- Backbone of a small welding head under a robot's tool face; a sprung slide runs on its front.
- Datum: tool face z = 0, down negative; tool axis x = y = 0; front toward −y.
- Above: adaptor with its underside at z = −11, two M5 screws at x = ±6, reaching 9.5 mm in.
- Guide rail, 12 mm wide and 52 mm long: back at y = −12.5, from z = −141 to −89, M3 screws at z = −127.5 and −102.5.
- Upper lug: back face at y = −15, drawn on by two M4 × 35 screws from behind at x = ±6, z = −83.
- Lower lug: against z = −141, two M5 screws at x = ±6, reaching 10 mm in.
- A 19 mm square adhesive cable mount sits on the back at z = −112.
- Side knock: 150 N at z = −229.
- Shop air, some weld spatter. 4,000 a year.

I need a straight post with flat, square faces, so I saw 6061 bar and mill it, then tumble and anodise it black. It is 30 × 30 mm and 130 mm long. The M4 × 35 screws pass right through it and still reach 5 mm into the upper lug.

The rail lies in a slot 12.1 mm wide and 2.5 mm deep, whose sides line it up without a gauge. The slot runs out at the lower end, so the cutter leaves no corner where the rail's end sits. At the top it runs 2.5 mm past the rail, which keeps the cutter's round corners clear of it.

The knock makes 150 × 208 mm = 31 Nm near the top, under 10 MPa even between the flutes. So each side gets a flute 18 mm wide, 110 mm long and 2 mm deep, about 20 g less together. The M5 threads at both ends are 12 mm deep, more than twice their diameter, since aluminium threads take the knock.

CAD program (CadQuery, mm):

```python
"""Head column."""

import math
import cadquery as cq

CLEARANCE = {2: 2.4, 3: 3.4, 4: 4.5, 5: 5.5, 6: 6.6, 8: 8.5}
PITCH = {2: 0.4, 3: 0.5, 4: 0.7, 5: 0.8, 6: 1, 8: 1.25}
ADAPTOR, COLUMN, COLUMN_END, COLUMN_SCREW, FLUTE = (33, 11), 30, -141, 6, (18, 110, 2)
LUG = (22, 10)
TOP_LUG_AT = -88
LUG_SCREW = 6
RAIL = (12, 8, 52)
RAIL_PITCH = 25
RAIL_SEAT, RAIL_SEAT_ROUND = 2.5, 2.5


def drill_depth(d, thread):
    return thread + 2 * PITCH[d]


def tapped(d, thread):
    """A blind tapped hole down from z = 0, with its core hole and the drill's point."""
    core, deep = (d - PITCH[d]) / 2, drill_depth(d, thread)
    return (
        cq.Workplane("XZ")
        .polyline([
            (0, 0), (d / 2, 0), (d / 2, -thread), (core, -thread), (core, -deep),
            (0, -deep - core * math.tan(math.radians(20))),
        ])
        .close()
        .revolve(360, (0, 0), (0, 1))
    )


RAIL_Y = RAIL_SEAT - COLUMN / 2


def rail_seat():
    """In the column's front, and open at its lower end."""
    return (
        cq.Workplane("XZ", origin=(0, RAIL_Y, COLUMN_END + RAIL[2] / 2))
        .rect(RAIL[0] + 0.1, RAIL[2] + 2 * RAIL_SEAT_ROUND)
        .extrude(RAIL_SEAT)
        .edges("|Y")
        .fillet(RAIL_SEAT_ROUND - 0.1)
    )


width, length, depth = FLUTE
column = (
    cq.Workplane("XY", origin=(0, 0, COLUMN_END))
    .rect(COLUMN, COLUMN)
    .extrude(-ADAPTOR[1] - COLUMN_END)
)
for x in (-COLUMN / 2, COLUMN / 2):
    column = column.cut(
        cq.Workplane("YZ", origin=(x, 0, (COLUMN_END - ADAPTOR[1]) / 2))
        .slot2D(length, width, 90)
        .extrude(depth, both=True)
    )

column_screws = [(side * COLUMN_SCREW, 0) for side in (-1, 1)]
for z, normal in ((-ADAPTOR[1], (0, 0, 1)), (COLUMN_END, (0, 0, -1))):
    column = column.cut(
        cq.Workplane(cq.Plane((0, 0, z), (1, 0, 0), normal))
        .pushPoints(column_screws)
        .eachpoint(tapped(5, 12), useLocalCoordinates=True)
    )

column = column.cut(rail_seat())
rail_screws = [(0, (RAIL[2] + side * RAIL_PITCH) / 2) for side in (-1, 1)]
column = column.cut(
    cq.Workplane("XZ", origin=(0, RAIL_Y, COLUMN_END))
    .pushPoints(rail_screws)
    .eachpoint(tapped(3, 6), useLocalCoordinates=True)
)

column = column.cut(
    cq.Workplane("XZ")
    .pushPoints([(side * LUG_SCREW, TOP_LUG_AT + LUG[1] / 2) for side in (-1, 1)])
    .circle(CLEARANCE[4] / 2)
    .extrude(COLUMN, both=True)
)

result = column
```
